A robot vacuum cleaner has a round clock and five touch keys on its top, and this part is the clear, dark face that people look through, press and wipe. It lies in a ring whose bore is 96 mm across, on a flat opaque mask 1.65 mm below the ring's top, and it must not stand above that top. The mask supports it almost all over, so it bears only fingertips and cleaning cloths; 60,000 are needed a year, and no mark from making may show on the face.

The face must stay clear and resist wiping, while the mask behind it takes the pressing. That favours acrylic over polycarbonate: it scratches less, and the toughness it gives up isn't needed here. I injection mould it in a polished tool.

The disc is 95.7 mm across, which leaves 0.15 mm all round in the ring. It is 1.5 mm thick, so its top lies 0.15 mm below the ring's, and the ring takes the knocks at the edge. The rim has 1 degree of draft.

An edge gate keeps the face free of marks, but its stub would foul the ring. I therefore cut a flat 0.5 mm deep on one side of the rim, and the gate's remains stay within the circle.

CAD program (OpenSCAD, mm):

```openscad
// Display lens.

$fn = 360;

DRAFT = 1;
GATE_FLAT = 0.5;  // depth of a flat or notch that takes a gate's vestige
RING_R = 51;
LENS_R = 48;
LENS_Z = -1.65;
LENS_TOP = -0.15;
EPS = 0.1;

// How far a drafted wall has moved inward at height z.
function inset(z) = (z - LENS_Z) * tan(DRAFT);

// A disc from z0 to z1 that narrows toward z1.
module drafted_disc(r, z0, z1) {
    translate([0, 0, z0])
        cylinder(h = z1 - z0, r1 = r, r2 = r - (z1 - z0) * tan(DRAFT));
}

// Everything on the -x side of the drafted gate flat.
module gate_side(x) {
    z0 = LENS_Z - EPS;
    z1 = LENS_TOP + EPS;
    rotate([90, 0, 0])
        linear_extrude(2 * RING_R, center = true)
            polygon([
                [-RING_R, z0],
                [x - inset(z0), z0],
                [x - inset(z1), z1],
                [-RING_R, z1]
            ]);
}

module lens() {
    intersection() {
        drafted_disc(LENS_R - 0.15, LENS_Z, LENS_TOP);
        gate_side(LENS_R - 0.15 - GATE_FLAT);
    }
}

lens();
```
